Design the cam that turns the thigh's torque into thrust on a hydraulic plunger in an orthosis knee.
- Roller: 14 mm diameter, 8 wide, hardened. Its centre moves on a line 16 mm behind the knee axis, from 5.1 below the axis with the leg straight to about 24 below at 95 degrees of flexion. There the cam also stops the knee: it lands in a seat milled to its shape in the knee's lower half.
- The plunger holds at most 11.3 kN. The knee should hold 150 N m up to 50 degrees.
- Thigh lever: a 4.2 mm thick steel eye, bored 14.5, on the knee axis. Its hub has a radius of 9.5, and a flat rear face 6 mm ahead of the axis can take the torque. With the leg straight, the lever leans 5 degrees to the rear of the roller's line.
- A bushing, 12 outside and 8 long, has to sit on the axis.
- Room along the axis: 8 mm, eye included. The eye lies on the leg's side.
- Walking gives 60 N m at each step. Sweat, grease.
- 300 a year. We have no cam grinder.

150 N m from 11.3 kN needs a lever arm of at least 13.3 mm, so the track starts on a flat flank at 20 degrees, with an arm of about 14. A 7 mm arc keeps the arm near 14 up to 45 degrees, and a 19 mm arc leads on to the crest. Beyond 50 degrees the arm falls, because only about 6 mm of the stroke is left for the last 45 degrees.

Straight flank and plain arcs suit the shop: milled, case-hardened, the flank ground and the arcs polished, then hard-chromed. On the flank 60 N m presses with 4.5 kN, and the Hertz pressure is about 1,700 MPa. On the 7 mm arc, with the knee more bent, it is about 2,350. Both are above the 1,500 or so that such steel bears for ever, so this is a wearing part.

To give the roller its full 8 mm, the track reaches down round the eye. A 14.44 mm boss centres the disc in the eye as a slip fit, so the bushing's bore isn't squeezed. The torque goes through a lobe that bears on the lever's rear face.

The model, in CadQuery:

```python
"""Stop disc. A cam whose lobe the thigh lever pushes; the track has the disc's full width, and reaches down round the eye.

Drawn about the knee axis as it sits on the lever: X to the rear, Y up the lever, Z away from the leg, with the inner face at Z = 4.5.
With the leg straight, lever and disc are turned to the rear by STOP_ANGLE from the way they are drawn.
"""

import math
import cadquery as cq

STOP_ANGLE = 5
BAR_X = -20
SOCKET_W = 28
BACK_T = 4
WASHER_T = 0.5
DISC_T = 8
EYE_T = 4.2
DISC_Z = BACK_T + WASHER_T
EYE_TOP, DISC_TOP = DISC_Z + EYE_T, DISC_Z + DISC_T
BUSH_D = 12
HUB_R = 9.5
BOSS_D = 14.5
BOSS_PLAY = 0.06
TOUCH_STRAIGHT, FLANK_ANGLE, FLANK_ON, CAM_R, CAM_SWEEP, CREST_R, CAM_CREST = -5.1, 20, 0.7, 7, 92, 19, 21.8
ROLLER_D = 14
PLUNGER_X = 16
Z_AXIS = (0, 0, 1)
FLANK = cq.Location((PLUNGER_X, TOUCH_STRAIGHT, 0), Z_AXIS, FLANK_ANGLE) * cq.Location((0, ROLLER_D / 2, 0))  # where the roller touches, with X along the flank
CAM_AT = FLANK * cq.Location((FLANK_ON, CAM_R, 0), Z_AXIS, CAM_SWEEP)
CREST_AT = CAM_AT * cq.Location((0, CREST_R - CAM_R, 0))


def at(place, x=0, y=0):
    """A point given in a place's own coordinates."""
    return (place * cq.Location((x, y, 0))).toTuple()[0][:2]


def polar(radius, angle):
    return radius * math.cos(math.radians(angle)), radius * math.sin(math.radians(angle))


def turned(point, angle):
    return polar(math.hypot(*point), math.degrees(math.atan2(point[1], point[0])) + angle)


def on_flank(radius):
    """The point of the cam's flank at this radius."""
    pivot_x, pivot_y = turned((-PLUNGER_X, -TOUCH_STRAIGHT), -FLANK_ANGLE)
    pivot_y -= ROLLER_D / 2
    return at(FLANK, pivot_x + math.sqrt(radius**2 - pivot_y**2))


def track(radius, angle):
    """The corners of the cam's track from this radius to its crest, turned so far from where they lie on the straight knee."""
    x, y = at(CREST_AT)
    reach = math.hypot(x, y)
    crest = polar(CAM_CREST, math.degrees(math.atan2(y, x) - math.acos((CAM_CREST**2 + reach**2 - CREST_R**2) / (2 * CAM_CREST * reach))))
    return [turned(p, angle) for p in (on_flank(radius), at(FLANK, FLANK_ON), at(CAM_AT, 0, -CAM_R), crest)]


back, rim_r = BAR_X + SOCKET_W / 2, HUB_R + 0.15  # the flank is ground; with no cam grinder, the arcs are milled to size and polished hard
lobe = (back, math.sqrt(CAM_CREST**2 - back**2))

boss = (BOSS_D - BOSS_PLAY) / 2  # a slip fit in the eye, so that only the bushing closes in on the axle
disc = cq.Workplane("XY", origin=(0, 0, DISC_Z)).circle(boss).extrude(EYE_T).faces("<Z").chamfer(0.3)

for z, height, radius, side, roots in ((EYE_TOP, DISC_T - EYE_T, HUB_R, -1, (1.1, 1.1)), (DISC_Z, EYE_T, rim_r, 1, (1.8, 0.4))):  # the hub, then the rim round the eye
    root = (back, math.sqrt(radius**2 - back**2))
    toe, flank, nose, crest = track(radius, STOP_ANGLE)
    layer = (
        cq.Workplane("XY", origin=(0, 0, z))
        .moveTo(*toe)
        .lineTo(*flank)
        .radiusArc(nose, -CAM_R)
        .radiusArc(crest, -CREST_R)
        .radiusArc(lobe, -CAM_CREST)
        .lineTo(*root)
        .threePointArc((0, side * radius), toe)
        .close()
        .extrude(height)
    )
    for corner, size in zip((lobe, root, toe), (1, *roots)):
        layer = layer.edges(cq.selectors.NearestToPointSelector((*corner, z + height / 2))).fillet(size)
    disc = disc.union(layer)

disc = disc.faces(">Z").workplane(origin=(0, 0, DISC_TOP)).cskHole(BUSH_D, BUSH_D + 2 * 0.3, 90)

result = disc
```
